The inner end of a toy's mainspring needs something to pull on. This piece sits on the knurled 1.5 mm winding shaft, turns with it, and holds the strip.

- Room: 3.2 mm between two flat plates. It must turn freely there, and its end faces are what stops the shaft from sliding endwise.
- Strip: 0.1 mm thick, 3 mm wide. Its first turn hugs a 5.6 mm diameter. Its end is bent back inward as a U of 0.55 mm centreline radius with a 1 mm straight leg.
- A pawl ring's 2.8 mm spigot seats against one end face.
- Load: up to 11 N·mm, where the spring slips at its outer end.
- If the key is turned backward, the strip must come off without damage and catch again on the next winding.

500,000 a year.

The strip pulls with 11 / 2.87 = 3.8 N at most, so a moulded acetal hub is strong enough, and its slippery surface suits a strip that slides over it.

It is 5.6 mm across and 3 mm long, which leaves 0.1 mm to each plate, or 0.2 mm of end play for the shaft. The U hangs over a finger with a rounded top of 0.45 mm radius, 0.05 mm less than the inside of the bend. Its straight leg drops into a slit 0.45 mm wide and 1.2 mm deep. The pull therefore runs down the finger and not across it.

Beyond the finger, the hub is cut back to a flat 1.42 mm from its axis. Turned backward, the hub lets the hook ride up and out along this flat. Turned forward, the finger meets the hook again.

The bore is 1.48 mm, for a press fit on the knurl, with a lead-in at the spigot's end. Between bore and slit there is 0.68 mm of material.

CAD program (CadQuery, mm):

```python
"""Spring hub. The hook lies over a finger and down a slit. Turned backward, the hub lets it ride out along the flat, and picks it up again in winding.
The shaft's axis is z, and z = 0 lies 1 mm above the end face on which the spigot seats."""

import math

import cadquery as cq

PLAY = 0.2  # in the slit, below the end of the hook's leg
GRIP = 0.02  # interference on the shaft's plain wire; the crests of its knurl stand about 0.08 larger
LEAD_IN = 0.25
SHAFT_D = 1.5
CASE_HALF, CASE_WALL, PARTITION_T = 5, 0.9, 0.9
CASE_ROOM = CASE_HALF - CASE_WALL
END_PLAY = 0.1
STRIP_T = 0.1
HOOK_R, HOOK_L, HOOK_SLIT = 0.55, 1, 0.45
SPRING_HUB_D = 5.6
COIL_R = SPRING_HUB_D / 2 + STRIP_T / 2 + 0.02


def bore(d, depth, lead=LEAD_IN):
    """The room of a hole that goes down from z = 0, with a lead-in at its mouth."""
    r = d / 2
    return (
        cq.Workplane("XZ")
        .polyline([(0, 0), (0, -depth), (r, -depth), (r, -lead), (r + lead, 0)])
        .close()
        .revolve(360, (0, 0, 0), (0, 1, 0))
    )


finger = HOOK_R - STRIP_T
hub_r = SPRING_HUB_D / 2
finger_x = COIL_R - HOOK_R
slit_x = finger_x - finger - HOOK_SLIT  # the flat runs on into the slit's inner wall

hub = (
    cq.Workplane("XY", origin=(0, 0, END_PLAY - CASE_ROOM))
    .moveTo(slit_x, math.sqrt(hub_r**2 - slit_x**2))
    .lineTo(slit_x, -HOOK_L - PLAY)
    .lineTo(slit_x + HOOK_SLIT, -HOOK_L - PLAY)
    .lineTo(finger_x - finger, 0)
    .threePointArc((finger_x, finger), (finger_x + finger, 0))
    .lineTo(hub_r, 0)
    .threePointArc((-hub_r, 0), (slit_x, math.sqrt(hub_r**2 - slit_x**2)))
    .close()
    .extrude(CASE_ROOM - PARTITION_T - 2 * END_PLAY)
    .cut(bore(SHAFT_D - GRIP, CASE_ROOM).translate((0, 0, -PARTITION_T - END_PLAY)))
)

result = hub
```
